This piece is the platform on a mobile robot's body that carries its fogger: 22 kg with a full tank. Datum: the body's flat top, x = 0 at its centreline, y rearward from the drive axle, mm. One per robot, 600 a year.

- Seven M4 threaded posts rise 25.8 from the body: (0, −156), (±160, −156), (±160, 45), (±160, 226).
- The fogger's feet take M4 from above at (±122, −69) and (±122, 159). Four pads under it also rest on the platform, at (±128, 45), (0, −105) and (0, 195). It covers y −143 to 233.
- Its lead comes up at (−64, −25) through an M20 gland.
- The body is 360 wide. A frame stands across it from y 241.4 rearward.
- Plates from that frame are screwed on from both sides, M5 at y 179 and 213, 16 up. When somebody shoves the frame, each pair sees 1 kN up and 1 kN down.

Mist drips on it, and it is in full view.

The frame's plates want upright faces at the body's sides, and the fogger wants a flat top. A shallow pan gives both. It is laser cut from 1.9 mm DC01, bent on four sides, brushed and powder coated.

The pan is 360 mm wide and 409 long, ending 0.4 mm short of the frame. Its flanges reach 27.7 mm down from the top face. That equals the posts plus the sheet, so they stand on the body while the top lies on the posts. The downward 1 kN then goes straight through the flange into the body.

The end flanges fit between the long ones with 0.4 mm to spare, so the corners are closed below the bends without welding. Above the flanges, bending needs a relief 4.3 mm square at each corner. Left open it would show and let drips in, so all four are filled with sealant in the coat's colour after coating. Self-clinching nuts give the M4 and M5 threads that thin sheet can't. The fogger's feet lie 38 mm inside the line of the side posts, and its two pads on the centreline 51 mm from the front post and 46 mm from the rear edge, which keeps bending in the top small.

The top has no slots ahead of the fogger: through even two of 92 × 4 mm, drips would run onto the body, where the flanges hem the wet in. The only holes in the flanges are those for the frame's plates, since nothing else here needs one.

CAD program (build123d, mm):

```python
"""Deck. A pan, top face at z = 0, whose flanges stand on the body."""

from build123d import *

SKIN = 1.21
SHEET = 1.9
CLEAR = {3: 3.4, 4: 4.5, 5: 5.5, 6: 6.6, 10: 11}  # ISO 273 clearance holes
CLINCH = {3: 4.2, 4: 5.4, 5: 6.4, 6: 8.7}  # holes for self-clinching nuts
GLAND_THREAD = 20


def both(*spots):
    """The spots and their mirror images across the robot's middle."""
    return [(s * p[0], *p[1:]) for p in spots for s in (1, -1)]


def grid(dx, dy, x=0, y=0):
    """The four corners of a rectangle of half sizes dx, dy about x, y."""
    return [(x + i * dx, y + j * dy) for j in (-1, 1) for i in (1, -1)]


SIDE = 180
REAR = 270
Z_TOP = 360
DECK_FRONT, DECK_POST = -168, 27
Z_DECK = Z_TOP - SKIN + DECK_POST + SHEET
DECK_SCREWS = [(0, -156), *both((160, -156), (160, 45), (160, 226))]
TUBE_D = 28.575
DECK_REAR = REAR - TUBE_D - 0.4
GUSSET_DECK = [(179, 376), (213, 376)]
FOG_Y = 45
FOG_FEET = grid(122, 114)
GLAND_AT = (-64, -70)
GLAND_XY = (GLAND_AT[0], FOG_Y + GLAND_AT[1])
CUT = Mode.SUBTRACT
ACROSS = Plane(origin=(0, 0, 0), x_dir=(1, 0, 0), z_dir=(0, -1, 0))  # x, z, seen from the front


def outline(corners, plane=Plane.XY):
    """A sketch through corners (u, v) or (u, v, radius)."""
    if sum(a[0] * b[1] - a[1] * b[0] for a, b in zip(corners, corners[1:] + corners[:1])) < 0:
        corners = corners[::-1]
    with BuildSketch(plane) as sketch:
        Polygon(*[c[:2] for c in corners], align=None)
        for u, v, radius in [c for c in corners if len(c) > 2]:
            fillet(sketch.vertices().sort_by_distance((u, v, 0))[0], radius)
    return sketch.sketch


def folded(path, t, plane=Plane.XY):
    """The section of a sheet t thick that lies to the left of path. A corner's inside radius is t, or its third number."""
    ways = [(Vector(b[:2]) - Vector(a[:2])).normalized() for a, b in zip(path, path[1:])]
    near, far = [], []
    for k, corner in enumerate(path):
        before, after = ways[max(k - 1, 0)], ways[min(k, len(ways) - 1)]
        shift = Vector(-before.Y - after.Y, before.X + after.X) * (t / (1 + before.dot(after)))
        turn, r = before.cross(after).Z, corner[2] if len(corner) > 2 else t
        radii = [()] * 2 if abs(turn) < 1e-9 else [(r + t,), (r,)] if turn > 0 else [(r,), (r + t,)]
        near.append((*corner[:2], *radii[0]))
        far.append((corner[0] + shift.X, corner[1] + shift.Y, *radii[1]))
    return outline(near + far[::-1], plane)


def circles(d, plane=Plane.XY, spots=((0, 0),)):
    with BuildSketch(plane) as sketch:
        with Locations(*spots):
            Circle(d / 2)
    return sketch.sketch


def block(x0, x1, y0, y1, z0, z1, mode=Mode.ADD):
    with Locations(((x0 + x1) / 2, (y0 + y1) / 2, (z0 + z1) / 2)):
        Box(abs(x1 - x0), abs(y1 - y0), abs(z1 - z0), mode=mode)


def rods(d, z0, z1, spots=((0, 0),), plane=Plane.XY, mode=Mode.ADD):
    extrude(circles(d, plane.offset(z0), spots), amount=z1 - z0, mode=mode)


def holes(d, z0, z1, spots=((0, 0),), plane=Plane.XY):
    rods(d, z0, z1, spots, plane, CUT)


low, bend = Z_TOP - Z_DECK, 2 * SHEET
with BuildPart() as part:
    extrude(folded([(SIDE, low), (SIDE, 0), (-SIDE, 0), (-SIDE, low)], SHEET, ACROSS.offset(bend + 0.5 - DECK_REAR)), amount=DECK_REAR - DECK_FRONT - 2 * bend - 1)
    extrude(folded([(DECK_REAR, low), (DECK_REAR, 0), (DECK_FRONT, 0), (DECK_FRONT, low)], SHEET, Plane.YZ), amount=SIDE - bend - 0.5, both=True)
    for s in (1, -1):  # the flanges close the corners below their bends; the sealant above is not drawn
        block(s * SIDE, s * (SIDE - SHEET), DECK_FRONT, DECK_REAR, low, -bend - 1)
    for y in (DECK_FRONT, DECK_REAR - SHEET):
        block(SHEET + 0.4 - SIDE, SIDE - SHEET - 0.4, y, y + SHEET, low, -bend - 1)
    holes(CLEAR[4], -SHEET, 0, DECK_SCREWS)
    holes(CLINCH[4], -SHEET, 0, [(x, FOG_Y + y) for x, y in FOG_FEET])
    holes(GLAND_THREAD + 0.3, -SHEET, 0, [GLAND_XY])
    holes(CLINCH[5], -SIDE, SIDE, [(y, z - Z_DECK) for y, z in GUSSET_DECK], Plane.YZ)

result = part.part
```
